Background: a toy's rear wheel needs an axle that is fixed on one side only and stays put for good.

Requirements, with distances from the face of the plastic carrier:
- The carrier has a blind hole, 1.97 mm in diameter and 6.4 mm deep, with a 0.3 mm lead-in.
- The wheel is 8 mm wide, with a 2.2 mm bore and a flat hub face 4.6 mm across. It must keep 0.6 mm of end play with no adjustment at assembly.
- The wheel must not come off when a child pulls at it.
- The worst load is 22 N across the pin at the wheel's middle, 4.3 mm out.
- Dry indoor use, handled by children, so no sharp edges and no rust.
- 100,000 a year, pushed in by a simple hand press.

End play without adjustment means that the pin should bottom in its hole. So the length under the head is 6.4 + 8 + 0.6 = 15 mm.

The bores call for 2.0 mm. Taking the grip from 0.4 mm inside the hole, bending is 22 × 4.7 = 103 N mm on a section of 0.785 mm³, or 132 MPa. Cold-heading steel C10C carries that, and nickel plating keeps rust away.

A knurl holds the pin in its hole. A plain shank of 2.0 mm in a 1.97 mm hole would grip by only 0.03 mm, which moulding tolerance and creep can use up, and then a child could pull out pin and wheel together. So the pin has a knurl 2.15 mm over the crests, rolled on after heading and before plating, from 1 to 6 mm from the tip. Its crests grip by 0.18 mm, and it still passes through the wheel's 2.2 mm bore. The wheel is kept on by a head 4.0 mm across and 1.0 mm thick. It stays inside the 4.6 mm hub face, so it rubs only on the hub. One blow on cut wire forms it with no waste, which suits 100,000 a year. A 0.3 mm chamfer at the tip finds the hole, and the head's outer edge has the same chamfer for small fingers.

CAD program (build123d, mm):

```python
"""Idler pin, head up. z = 0 is its tip, 6.4 mm inside the carrier's face."""

from build123d import *

LEAD_IN = 0.3
SHAFT_D = 2.0
IDLER_PIN_L, PIN_HEAD_D, PIN_HEAD_H = 15, 4.0, 1.0
KNURL_D, KNURL_START, KNURL_END, KNURL_RIDGES = 2.15, 1, 6, 20  # over the crests; start and end from the tip


def outline(points, plane=Plane.XZ):
    with BuildSketch(plane) as sketch:
        with BuildLine():
            Polyline(*points, close=True)
        make_face()
    return sketch.sketch


def pin_profile(length):
    r = SHAFT_D / 2
    return [(0, 0), (r - LEAD_IN, 0), (r, LEAD_IN), (r, length - LEAD_IN), (r - LEAD_IN, length), (0, length)]


def idler_pin_profile():
    head, top = PIN_HEAD_D / 2, IDLER_PIN_L + PIN_HEAD_H
    return [*pin_profile(IDLER_PIN_L)[:3], (SHAFT_D / 2, IDLER_PIN_L), (head, IDLER_PIN_L), (head, top - LEAD_IN), (head - LEAD_IN, top), (0, top)]


def knurl_ridges():
    # Rolling raises them out of shallow grooves, which aren't drawn; their feet lie inside the shank
    foot = 0.11
    with BuildSketch(Plane.XY.offset(KNURL_START)) as ridges:
        with PolarLocations(KNURL_D / 2, KNURL_RIDGES):
            Polygon((0, 0), (-foot, foot), (-foot, -foot), align=None)
    return ridges.sketch


profile = idler_pin_profile()

with BuildPart() as piece:
    revolve(outline(profile), Axis.Z)
    extrude(knurl_ridges(), amount=KNURL_END - KNURL_START)

result = piece.part
```
